One stroke of this upright rod either presses a clip's tail or passes between two tails. All heights are above the tops of the tails, with the rod at the top of its stroke.

- Stroke 30 mm. A tail must be pressed down 15 mm. Tails are 2.5 mm wide and 16 mm apart.
- The rod must miss the tails cleanly over at least 10 mm of each gap's pitch, even if the clips stand 2 mm high.
- Bushes for 8 mm: running lands at 33 to 36 and 138 to 141.
- A spring seat hangs on the rod with its underside at 67. A sliding drive block must be stopped with its top at 127.
- A lid closes the space at 182.
- Loads: 56 N along the rod; 21 N sideways at the tip if the motor turns the ring against it, for the ring's hub then slips at 1.9 N m. A hand on the ring isn't held to that.

500 a year.

Two jobs set two diameters. The body is 8 mm ground bar for the bushes, and the tip is a 3 mm nose that leaves more than 10 mm of clean miss between tails.

The tip starts 15 mm above the tails and ends 15 below. The nose is 18 long, so the shoulder stops 3 mm above them, enough for clips that stand 2 mm high. At the top of the stroke that shoulder is just at the lower bush's land.

The sideways load decides the nose's strength: 21 N × 18 mm = 378 N mm, about 143 MPa in 3 mm. Stainless 303 carries that and stays clean without coating. It doesn't carry every push of a hand: soft 303 yields from about 190 MPa, which 28 N at the tip reaches. If the machine stops with the nose down, the rod must be run to the top before anyone turns the ring by hand. A 0.5 mm radius rounds the tip.

Grooves 0.75 wide and 6 mm in diameter take E-clips under the spring seat and above the block. At 159 mm the rod still fills the upper bush at the bottom and stays 8 mm under the lid at the top.

The part in OpenSCAD (millimetres):

```openscad
// Pusher rod. On a miss only the thin nose goes down between two tails.
//
// z = 0 is the tip, 15 above the tails at the top of the stroke. CRANK_Z and ROD_Z count from the floor, where the tops of the tails are at 1312.

$fn = 96;

THROW = 15;
CRANK_Z = 1414;
YOKE_H = 20;
YOKE_Z = CRANK_Z + THROW;
ROD_D = 8;
ROD_Z = 1327;
ROD_L = 159;
ROD_NOSE_D = 3;
ROD_NOSE_L = 18;  // the rod's shoulder stops 3 above the tails
ROD_NOSE_R = 0.5;
ROD_SPRING_L = 38;
SEAT_T = 2;
ECLIP_T = 0.7;  // DIN 6799
GROOVE_W = 0.75;
ROD_SPRING_Z = YOKE_Z - YOKE_H / 2 - ROD_SPRING_L;
ROD_CLIP_ZS = [ROD_SPRING_Z - SEAT_T - ECLIP_T, YOKE_Z + YOKE_H / 2];

LEAD_IN = 0.5;
eps = 0.5;

module grooved_rod(d, length, groove_d, grooves) {
    rotate_extrude()
        difference() {
            polygon([
                [0, 0],
                [d / 2 - LEAD_IN, 0],
                [d / 2, LEAD_IN],
                [d / 2, length - LEAD_IN],
                [d / 2 - LEAD_IN, length],
                [0, length]
            ]);
            for (z = grooves)
                translate([groove_d / 2, z])
                    square([d, GROOVE_W]);
        }
}

// A round pin with its lower rim rounded.
module nose(d, length, r) {
    rotate_extrude()
        hull() {
            square([d / 2 - r, r]);
            translate([d / 2 - r, r])
                circle(r);
            translate([0, r])
                square([d / 2, length - r]);
        }
}

union() {
    nose(ROD_NOSE_D, ROD_NOSE_L + eps, ROD_NOSE_R);
    translate([0, 0, ROD_NOSE_L])
        grooved_rod(ROD_D, ROD_L - ROD_NOSE_L, 6, [for (z = ROD_CLIP_ZS) z - ROD_Z - ROD_NOSE_L]);
}
```
